When a robot's turret overruns its range, a lug on it runs into this upright piece, which must save the castings on both sides and may be used up in doing so. It stands 186 mm from the turning axis in a blind socket, 22 mm in diameter and 42 deep, where an M6 set screw presses on it 20 mm above the bottom; the lug's lower edge passes 52 mm above the socket's mouth, a rubber sleeve of 25 mm outside, 18 bore and 20 length must soften the contact there, and the turret's deck sweeps over at 109 mm from the socket's bottom. It must bear the drive's peak torque of 1029 N m without yielding, and take 268 J in a crash without passing on much more than 12 kN; 400 a year are needed, plus spares.

The peak torque arrives as 1029 / 0.186 = 5.5 kN, and 52 mm above the root it bends the post with 288 N m. At 22 mm diameter that is 275 MPa, below the 345 MPa yield of S355 at this thickness; at 20 mm it would be 366, and the post would bend under the drive alone.

In a crash it should fold, so I want a ductile steel and no hardening. The full plastic moment is 345 × 22³/6 = 612 N m, which makes about 12 kN at the lug, and 268 J are spent in about 22 mm.

It is a plain turned bar, 106 mm long, which clears the deck by 3 mm. The top 20 mm are necked to 19, so the sleeve presses on against a shoulder and can't slide down. The foot is 0.04 mm under the socket's size, so that a bent post can be changed.

The model, in build123d:

```python
"""Stop post."""

from build123d import *

LEAD = 0.5
FIT = 0.04
STOP_D = 22
STOP_FOOT = 84
STOP_TOP = 190
STOP_NECK = 19
STOP_SLEEVE_L = 20


def polygon(points, r=0):
    with BuildSketch() as s:
        area = sum(a[0] * b[1] - b[0] * a[1] for a, b in zip(points, [*points[1:], points[0]]))
        Polygon(*(points if area > 0 else points[::-1]), align=None)
        if r:
            fillet(s.vertices(), r)
    return s.sketch


def spindle(profile, plane=Plane.XY, mode=Mode.ADD):
    """Revolves an (r, z) outline about a plane's normal."""
    revolve(Plane(plane.origin, plane.x_dir, -plane.y_dir) * polygon(profile), Axis(plane.origin, plane.z_dir), mode=mode)


def stop_post_profile():
    r, neck, length = (STOP_D - FIT) / 2, STOP_NECK / 2, STOP_TOP - STOP_FOOT
    return [(0, 0), (r - LEAD, 0), (r, LEAD), (r, length - STOP_SLEEVE_L), (neck, length - STOP_SLEEVE_L), (neck, length - 1), (neck - 1, length), (0, length)]


with BuildPart() as p:
    spindle(stop_post_profile())

result = p.part
```
